- The hoisting point on top of an underwater vehicle. It takes 1,800 N upward from the tether's grip, in sea water, and is knocked about on deck.
- Datum: the top shoulder of a vertical 16 mm stainless rod. A 9.8 mm spigot, 4 mm long, stands on it.
- The grip's eye is 10 mm thick and 26 mm wide with a 15 mm hole. It must swing from upright to aft.
- The eye hangs on a level cross pin 20 mm above the datum: an M12 low-head screw (head 18 × 7 mm) from starboard, inside a 14 mm sleeve that starts at the slot's starboard side and runs out to port. Screw and nut clamp the sleeve lightly.
- 40 a year.

A fork does this job: two cheeks with the eye between them. It is milled from 316, like the rod, so the two can be welded and neither corrodes the other.

The fork starts as a 36 mm round with flats 28 mm apart. A 12 mm slot leaves cheeks 8 mm thick and gives the eye 1 mm a side. The slot is open upward and aft, where the eye swings, and closed in front by a wall that ties the cheeks. Its floor is 4 mm thick, with a 10 mm hole that centres the rod's spigot for welding.

The slot's front lies 15 mm ahead of the pin's axis and its corners are milled to a 3 mm radius, to pass a square-edged eye. The eye's edges, 5 mm off the middle, reach 13 mm ahead of the axis, and its hole gives only 0.5 mm of play on the sleeve. With the front at 14 mm and corners of 5.5 mm, the slot would end at 11.7 mm there, and the eye would foul by 0.8 mm even when pushed fully aft. Here the slot ends at 14.2 mm, so the edges clear by 0.7 mm with the eye fully forward. The front wall is 3 mm thick in the middle and 2.6 mm at the corners.

The port cheek is reamed 14.2 mm and passes the sleeve. The starboard cheek is counterbored 4 mm for the screw's head, and the sleeve butts against its inner face. Clamping thus squeezes only that cheek and never draws the fork together. Its remaining 4 mm bears 900 / (12 × 4) = 19 MPa.

The top slopes like a roof with a rounded ridge.

The part in build123d (millimetres):

```python
"""Lift head."""

from collections import namedtuple
from build123d import *

X, Y, Z = Vector(1, 0, 0), Vector(0, 1, 0), Vector(0, 0, 1)
Drilling = namedtuple("Drilling", "kind at way d deep pitch sink blind", defaults=(0, 0, False))


def drilled(at, way, d, deep, blind=False):
    return Drilling("drill", Vector(at), Vector(way), d, deep, blind=blind)


def reamed(at, way, d, deep, blind=False):
    return Drilling("ream", Vector(at), Vector(way), d, deep, blind=blind)


def flat_bored(at, way, d, deep):
    return Drilling("flat", Vector(at), Vector(way), d, deep, blind=True)


def pilot_of(hole):
    """Diameter and full depth of the drill that goes ahead of a tap or reamer."""
    if hole.kind == "tap":
        return round(hole.d - hole.pitch + 0.01, 1), hole.deep + 2 * hole.pitch
    return (hole.d - 0.2, hole.deep + 0.8) if hole.kind == "ream" else (hole.d, hole.deep)


LIFT_M = 12
LIFT_STUD = 20
LIFT_SLOT = 12
LIFT_SLOT_FRONT, LIFT_SLOT_R = -15, 3  # clear the eye's square edges
LIFT_FLOOR = 4
LIFT_SPIGOT = 10
LIFT_HEAD_D, LIFT_HEAD_FLATS, LIFT_EAVES, LIFT_RIDGE, LIFT_EAR_R = 36, 28, 28, 41, 10
LIFT_GABLE = [(-LIFT_HEAD_D / 2 - 1, 0), (LIFT_HEAD_D / 2 + 1, 0), (LIFT_HEAD_D / 2 + 1, LIFT_EAVES), (0, LIFT_RIDGE, LIFT_EAR_R), (-LIFT_HEAD_D / 2 - 1, LIFT_EAVES)]
LIFT_SLEEVE_D = 14
STUD_HEAD_D = 18
STUD_SEAT_X = -10
LIFT_SLOT_OUTLINE = [(s * LIFT_SLOT / 2, y, LIFT_SLOT_R) for s, y in ((1, LIFT_HEAD_D), (-1, LIFT_HEAD_D), (-1, LIFT_SLOT_FRONT), (1, LIFT_SLOT_FRONT))]
LIFT_HEAD_HOLES = [drilled((0, 0, 0), Z, LIFT_SPIGOT, LIFT_FLOOR), drilled((0, -LIFT_HEAD_D / 2, 6.5), Y, 4, 6),
                   reamed((LIFT_HEAD_FLATS / 2, 0, LIFT_STUD), -X, LIFT_SLEEVE_D + 0.2, (LIFT_HEAD_FLATS - LIFT_SLOT) / 2),
                   flat_bored((-LIFT_HEAD_FLATS / 2, 0, LIFT_STUD), X, STUD_HEAD_D + 0.5, LIFT_HEAD_FLATS / 2 + STUD_SEAT_X),
                   drilled((STUD_SEAT_X, 0, LIFT_STUD), X, LIFT_M + 0.2, -STUD_SEAT_X - LIFT_SLOT / 2)]


def frame(origin, z_dir=Z, x_dir=None):
    return Location(Plane(Vector(origin), x_dir=x_dir, z_dir=z_dir))


def outline(corners, plane=Plane.XY):
    """A plate's outline, with its corner radii."""
    with BuildSketch() as sketch:
        with BuildLine():
            Polyline(*[c[:2] for c in corners], close=True)
        make_face()
        for x, y, r in (c for c in corners if len(c) > 2):
            fillet(sketch.vertices().sort_by_distance((x, y, 0))[0], r)
    face = sketch.face()
    return plane * (face if face.normal_at().Z > 0 else -face)


def chamfered(corners):
    """A turned section's corners as (radius, z), with its chamfers cut."""
    spots, points = [Vector(c[0] / 2, c[1]) for c in corners], []
    for k, (corner, spot) in enumerate(zip(corners, spots)):
        points += [spot + (other - spot).normalized() * corner[2] for other in (spots[k - 1], spots[(k + 1) % len(spots)])] if len(corner) > 2 else [spot]
    return points


def half_section(corners):
    with BuildSketch(Plane.XZ) as sketch:
        with BuildLine():
            Polyline(*chamfered(corners), close=True)
        make_face()
    return sketch.sketch


def hole_shapes(holes):
    """What drills, countersinks, reamers and taps take out."""
    shapes = []
    for hole in holes:
        corners = [(0, 0), (hole.sink, 0), (hole.d, (hole.sink - hole.d) / 2)] if hole.sink else [(0, 0), (hole.d, 0)]
        corners.append((hole.d, hole.deep))
        core, deep = pilot_of(hole) if hole.blind else (hole.d, hole.deep)
        if core < hole.d:
            corners += [(core, hole.deep), (core, deep)]
        corners.append((0, deep + 0.3 * core * (hole.blind and hole.kind != "flat" and core < 20)))
        shapes.append(frame(hole.at, hole.way) * Solid.revolve(half_section(corners).face(), 360, Axis.Z))
    return shapes


with BuildPart() as head:
    with BuildSketch():
        Circle(LIFT_HEAD_D / 2)
        Rectangle(LIFT_HEAD_FLATS, LIFT_HEAD_D + 2, mode=Mode.INTERSECT)
    extrude(amount=LIFT_RIDGE)
    extrude(outline(LIFT_GABLE, Plane.YZ), LIFT_HEAD_D, both=True, mode=Mode.INTERSECT)
    extrude(outline(LIFT_SLOT_OUTLINE, Plane.XY.offset(LIFT_FLOOR)), LIFT_RIDGE, mode=Mode.SUBTRACT)
    add(hole_shapes(LIFT_HEAD_HOLES), mode=Mode.SUBTRACT)

result = head.part
```
